Inside a ball-shaped car gadget, one part holds display, battery and main board together behind the face frame. Datum: ball centre, Z forward, Y up.

- **Frame:** two bosses, 3.8 mm wide, end at x ±19.6, z 9.2, and take 1.7 x 6 screws. Towards the rear, its lip ends at z 13.2, four ribs round the display (at 55, 125, 235 and 305° from X) at z 12.2, and two keys beside the tab at z 10.
- **Display:** 35.6 mm disc, z 10.5 to 12.1, with a bottom tab 20 mm wide at its root. A 6.5 mm flat tail runs rearward at y -19.4. A foam ring, 32 mm across and 1.3 mm thick when squeezed, presses on it from behind. Finger pushes must not reach the tape in front.
- **Battery:** 20 x 31.5 x 6 mm on 0.5 mm tape; may swell 1.2 mm.
- **Main board:** 39 mm disc behind the battery, holes at x ±15, y -2. Its 1.7 x 6 screws pass 2.2 mm before reaching this part, and pull 100 N each in a fall.
- **Shell:** 42.8 mm bore, z 12 to 14.7. In a sideways fall, battery and boards must not hang on the frame's bosses alone.
- 60 °C air plus sun; 20,000 a year.

A floor 1.5 mm thick, from z 7.7 to 9.2, divides display from battery, and everything stands on it along Z. The PC-ABS part therefore comes from a two-plate mould without slides.

In front, a 35.8 mm pocket surrounds the display, with gaps for the bosses and the tab. A step 0.3 mm behind the display's rim stops a finger's push. Two ears reach the frame's bosses.

Behind, two guides leave the battery 0.7 mm a side. Guides and screw posts end at z 0, which is 7.7 mm from the floor: 0.5 tape, 6 battery and 1.2 swelling. Ribs tie the posts to the guides. Each post gives a screw 2.1 mm of full thread, 11 mm², about 220 N at 20 MPa against 100 N.

Eight ribs round the pocket reach 42.4 mm across. After 0.2 mm they meet the shell's bore, and a sideways fall goes there.

The part in CadQuery (millimetres):

```python
"""Carrier. The bezel is the face frame, the head is the frame with all that it carries, and the mouth is the shell's bore."""

from math import radians, sqrt, tan
import cadquery as cq

BALL_D = 54
RIM_D = 44.6  # the shell's edge of the seam
OPENING_D = 32.8
ROW_Y = -2  # the main board's posts
PLAY = 0.1  # a side
DRAFT = 1
ROOT_R, LEAD_IN = 0.35, 0.5  # at the roots of ribs and bosses; at mouths
MOUTH_D = 42.8
SEAT_ANGLE = 30
LIP_DEPTH = 1.5
LUG_ANGLES = (25, 45, 135, 155, 205, 225, 315, 335)  # ribs of the carrier that meet the mouth in a fall
RIB_T = 1
TAPE_T = 0.5
WINDOW_T = 0.8  # cover glass, which the display's maker bonds on
DISPLAY_D = 35.6
DISPLAY_T = 1.6
TAB_W = 12
TAB_ROOT_W = 20
TAB_PLAY = 0.5
CUSHION_T = 2
CUSHION_SQUEEZE = 0.7
STOP_R, STOP_GAP = 16.5, 0.3  # a step behind the display's rim takes a finger's push off the tape
TAIL_Y = -19.4
FLOOR_T, POCKET_WALL = 1.5, 1
SCREW_D = 1.7
PILOT_D, PILOT_DEPTH, CLEAR_D, BOSS_D = 1.35, 5.6, 2.1, 3.8
EAR_X, EAR_W = 19.6, 6  # the carrier's two screws
CELL_T = 6
CELL_W = 20
CELL_SWELL, CELL_PLAY, GUIDE_L = 1.2, 0.7, 20
POST_X = 15
BEAM_T = 1.2


def other_leg(hypotenuse, leg):
    return sqrt(hypotenuse**2 - leg**2)


def lean(height, angle=DRAFT):
    return height * tan(radians(angle))


BALL_R, RIM_R, MOUTH_R, OPENING_R = BALL_D / 2, RIM_D / 2, MOUTH_D / 2, OPENING_D / 2
RIM_Z = other_leg(BALL_R, RIM_R)
ROLL_R = (RIM_R - OPENING_R) / (1 + RIM_R / BALL_R)  # tangent to the ball at the seam and to the opening
ROLL_Z = RIM_Z * (1 - ROLL_R / BALL_R)
LIP_R = MOUTH_R - PLAY
POCKET_R = DISPLAY_D / 2 + PLAY
CARRIER_R = POCKET_R + POCKET_WALL
TAPE_Z = ROLL_Z - TAPE_T
WINDOW_Z = TAPE_Z - WINDOW_T
DISPLAY_Z = WINDOW_Z - DISPLAY_T
CUSHION_Z = DISPLAY_Z - CUSHION_T + CUSHION_SQUEEZE
FLOOR_Z = CUSHION_Z - FLOOR_T
CELL_Z = FLOOR_Z - TAPE_T - CELL_T
POST_Z = CELL_Z - CELL_SWELL
POSTS = [(-POST_X, ROW_Y), (POST_X, ROW_Y)]


def seat_z(r):
    """Height of the cone on which the bezel sits."""
    return RIM_Z - lean(RIM_R - r, SEAT_ANGLE)


def pilot_hole(depth=PILOT_DEPTH):
    """A screw's pilot with its lead-in, going up from the origin."""
    return (
        cq.Workplane("XZ")
        .polyline([(0, 0), (SCREW_D / 2, 0), (PILOT_D / 2, 0.3), (PILOT_D / 2, depth), (0, depth)])
        .close()
        .revolve(360, (0, 0, 0), (0, 1, 0))
    )


def roots(part, z):
    """The edges at which ribs and posts rise from the plate's face at height z."""
    plate = part.faces(cq.selectors.NearestToPointSelector((0, 0, z))).val()
    return [edge for wire in plate.innerWires() for edge in wire.Edges()]


def lug():
    """A rib on the carrier's wall, along +X. It guides the head into the mouth, and takes a sideways fall off the bezel's bosses."""
    top_z, outer_r = seat_z(MOUTH_R) - LIP_DEPTH - 2 * PLAY, LIP_R - PLAY
    length = outer_r - CARRIER_R + POCKET_WALL / 2
    return (
        cq.Workplane("XY", origin=(0, 0, CUSHION_Z))
        .moveTo(outer_r - length / 2, 0)
        .rect(length, BEAM_T)
        .extrude(top_z - CUSHION_Z, taper=DRAFT / 2)
        .moveTo(outer_r - length / 2, 0)
        .rect(length, BEAM_T)
        .extrude(-FLOOR_T, taper=DRAFT / 2)
        .faces("<Z")
        .edges(">X")
        .chamfer(2 * LEAD_IN)
    )


wall_h, stop_z, guide_x = WINDOW_Z - CUSHION_Z, DISPLAY_Z - STOP_GAP, CELL_W / 2 + CELL_PLAY + RIB_T / 2

# floor and the display's pocket
carrier = (
    cq.Workplane("XZ")
    .polyline([
        (0, FLOOR_Z), (CARRIER_R - lean(FLOOR_T), FLOOR_Z), (CARRIER_R, CUSHION_Z), (CARRIER_R - lean(wall_h), WINDOW_Z),
        (POCKET_R + 0.3, WINDOW_Z), (POCKET_R + lean(wall_h), WINDOW_Z - 0.3), (POCKET_R, stop_z),
        (STOP_R + lean(stop_z - CUSHION_Z), stop_z), (STOP_R, CUSHION_Z), (0, CUSHION_Z),
    ])
    .close()
    .revolve(360, (0, 0, 0), (0, 1, 0))
)

# gaps for the bezel's bosses and the display's tab
gaps = (
    cq.Workplane("XY", origin=(0, 0, CUSHION_Z))
    .rect(BALL_D, BOSS_D + 2 * PLAY)
    .extrude(wall_h)
    .moveTo(0, -BALL_R / 2)
    .rect(TAB_ROOT_W + 2 * TAB_PLAY, BALL_R)
    .extrude(wall_h)
)
carrier = carrier.cut(gaps)

# ears
ears = (
    cq.Workplane("XY", origin=(0, 0, FLOOR_Z))
    .rect(2 * LIP_R, EAR_W)
    .extrude(FLOOR_T)
    .edges("|Z")
    .fillet(2.5)
)
carrier = carrier.union(ears)

# way for the tail
tail_way = cq.Workplane("XY", origin=(0, TAIL_Y + 1 - 3, FLOOR_Z)).box(TAB_W, 3, FLOOR_T, centered=(True, False, False))
carrier = carrier.cut(tail_way)

for angle in LUG_ANGLES:
    carrier = carrier.union(lug().rotate((0, 0, 0), (0, 0, 1), angle))

# the cell lies between two guides, on which the board rests
post_h = FLOOR_Z - POST_Z
guide_draft = 2 * lean(post_h, DRAFT / 2)
guides = (
    cq.Workplane("XY", origin=(0, 0, FLOOR_Z))
    .pushPoints([(-guide_x, 0), (guide_x, 0)])
    .rect(RIB_T + guide_draft, GUIDE_L + guide_draft)
    .extrude(-post_h, taper=DRAFT / 2)
)
carrier = carrier.union(guides)

# ribs tie the posts to the guides
tie_h = post_h - 1
tie_draft = 2 * lean(tie_h, DRAFT / 2)
ties = (
    cq.Workplane("XY", origin=(0, 0, FLOOR_Z))
    .pushPoints([(x / abs(x) * (abs(x) + guide_x) / 2, y) for x, y in POSTS])
    .rect(POST_X - guide_x + tie_draft, RIB_T + tie_draft)
    .extrude(-tie_h, taper=DRAFT / 2)
)
carrier = carrier.union(ties)

post = cq.Workplane(obj=cq.Solid.makeCone(BOSS_D / 2, BOSS_D / 2 + lean(post_h, DRAFT / 2), post_h))
for x, y in POSTS:
    carrier = carrier.union(post.translate((x, y, POST_Z)))
    carrier = carrier.cut(pilot_hole().translate((x, y, POST_Z)))

carrier = carrier.newObject(roots(carrier, FLOOR_Z)).fillet(ROOT_R)

screw_holes = (
    cq.Workplane("XY", origin=(0, 0, FLOOR_Z))
    .pushPoints([(-EAR_X, 0), (EAR_X, 0)])
    .circle(CLEAR_D / 2)
    .extrude(FLOOR_T)
)
carrier = carrier.cut(screw_holes)

result = carrier
```
